This part fixes a driven wheel's hollow axle to the rover's suspension beam. Eight a year.

Datum: the beam's outer face, z toward the wheel.
- Beam: 56 mm bore, six 6.6 mm holes on a 70 mm circle.
- Axle: 50 mm journal ending at z = 10, with twelve M3 threads on a 44 mm circle in its end. A 36 mm motor projects from it to z = 3 and is plugged in through the beam.
- Wheel bearings: the first inner ring starts at z = 32 and must be clamped toward the wheel.
- Seal: runs at z = 21 to 29 on a hardened sleeve, 55 mm bore and 20 mm long, which you carry.
- The turning hub surrounds you with an 83 mm bore from z = 4 to 10.5.

Loads are 380 N at z = 82 and 80 N m of drive torque. Fine sand is everywhere.

Everything here is concentric, so I turn it from 7075 bar, with neck and axle socket in one chucking.

A 55.96 mm pilot, 3 mm high, centres it in the beam. The 82 mm flange is 10 mm thick and tapped M6 right through. It leaves a 0.5 mm gap inside the hub, which can be packed with grease.

The neck runs to z = 32. Its bore takes the axle over 22 mm, its outside takes the sleeve, and its end presses on the bearing. It is faced to suit, so that it nips the rings by 0.03 mm. The 2.5 mm wall is enough: 380 N × 72 mm is 27 N m at the neck's foot, about 5 MPa.

Twelve M3 screws pull the axle in through a 7 mm web. At 80 N m each must hold 80 / 0.022 / 12 = 303 N by friction. Their heads sit in a 51 mm recess, clear of the motor's 37.5 mm hole.

The part in build123d (millimetres):

```python
"""Stub flange. Joins the stub axle to the rocker, which is the beam; its neck carries the seal's sleeve.

z = 0 is the wheel's middle here, so the beam's outer face lies at z = -82.
"""

import math
from types import SimpleNamespace as Sizes
from build123d import *

CLEAR = {2: 2.4, 2.5: 2.9, 3: 3.4, 4: 4.5, 5: 5.5, 6: 6.6}  # ISO 273, medium
BREAK = 0.4  # lead-in on turned edges and bores, and the chamfer on cut edges of pieces too large to tumble
SLIP = 0.04  # play of a pilot, taken off the shaft; for the axle's socket it is added to the bore
TRACK = 600
WHEEL_BEARING = (50, 65, 7)
SLEEVE = Sizes(bore=55, long=20)  # hardened track for the seal, set with retaining compound
STUB = Sizes(bore=37.5, collar=54, inner=-50, outer=-5, pcd=44, n=12, turn=15, m=3)  # inner, outer: the bearings
STUB_FLANGE = Sizes(d=82, t=10, pcd=70, n=6, m=6, pilot=56, pilot_h=3, recess=51, web=7)
ROCKER = Sizes(y=196, t=22, boss=48, end=44, neck=(113, -54), knee=(205, -54), shin=(147, -132), under=-88, corner=8, floor=4, pad=9, pad_half=30)
BELOW = (Align.CENTER, Align.CENTER, Align.MAX)
FLIP = Rot(180, 0, 0)


def polar(r, angle, centre=(0, 0)):
    return centre[0] + r * math.cos(math.radians(angle)), centre[1] + r * math.sin(math.radians(angle))


def circle_of(pcd, n, turn=0):
    return [polar(pcd / 2, turn + 360 * k / n) for k in range(n)]


def from_above(spots, z):
    return [Pos(x, y, z) for x, y in spots]


def from_below(spots, z):
    return [Pos(x, y, z) * FLIP for x, y in spots]


def outline(points):
    """A face through corners (x, y) or (x, y, radius)."""
    corners, ends, edges = [Vector(p[0], p[1]) for p in points], [], []
    for k, p in enumerate(points):
        here = corners[k]
        back, on = (corners[k - 1] - here).normalized(), (corners[(k + 1) % len(points)] - here).normalized()
        r, half = p[2] if len(p) > 2 else 0, math.acos(max(-1, min(1, back.dot(on)))) / 2
        ends.append((here + back * r / math.tan(half), here + (back + on).normalized() * r * (1 / math.sin(half) - 1), here + on * r / math.tan(half)) if r else (here, None, here))
    for before, (a, middle, b) in zip(ends[-1:] + ends, ends):
        if (a - before[2]).length > 1e-6:
            edges.append(Edge.make_line(before[2], a))
        if middle is not None:
            edges.append(Edge.make_three_point_arc(a, middle, b))
    face = Face(Wire(edges))
    return face if face.normal_at().Z > 0 else -face


def section(points, broken=BREAK):
    """Half section of a round piece through (diameter, z) or (diameter, z, radius); square outside corners are chamfered."""
    ps = [Vector(p[0] / 2, p[1]) for p in points]
    sense = sum(a.cross(b).Z for a, b in zip(ps, ps[1:] + ps[:1]))
    cut = []
    for k, here in enumerate(ps):
        back, on = ps[k - 1] - here, ps[(k + 1) % len(ps)] - here
        if broken and len(points[k]) == 2 and here.X > 0 and abs(back.dot(on)) < 1e-6 and on.cross(back).Z * sense > 0:
            size = min(broken, back.length / 2.5, on.length / 2.5)
            cut += [tuple(here + way.normalized() * size)[:2] for way in (back, on)]
        else:
            cut.append((here.X, here.Y, *points[k][2:]))
    return Plane.XZ * outline(cut)


def drill(places, d, depth):
    with Locations(*places):
        Cylinder(d / 2, depth, align=BELOW, mode=Mode.SUBTRACT)


STUB_SPOTS = circle_of(STUB.pcd, STUB.n, STUB.turn)
STUB_FOOT = ROCKER.y + ROCKER.t - TRACK / 2
STUB_END = STUB_FOOT + STUB_FLANGE.t

# The neck is faced to suit, so that it nips the bearings' inner rings by 0.03
f, pilot, neck, socket = STUB_FLANGE, STUB_FLANGE.pilot - SLIP, SLEEVE.bore - SLIP, WHEEL_BEARING[0] + SLIP
with BuildPart() as flange:
    revolve(section([(STUB.bore, STUB_END - f.web), (f.recess, STUB_END - f.web), (f.recess, STUB_FOOT - f.pilot_h), (pilot, STUB_FOOT - f.pilot_h), (pilot, STUB_FOOT), (f.d, STUB_FOOT),
                     (f.d, STUB_END), (neck, STUB_END), (neck, STUB.inner), (socket, STUB.inner), (socket, STUB_END), (STUB.bore, STUB_END)]), Axis.Z)
    drill(from_below(circle_of(f.pcd, f.n), STUB_FOOT), f.m, f.t)
    drill(from_above(STUB_SPOTS, STUB_END), CLEAR[STUB.m], f.web)

result = flange.part
```
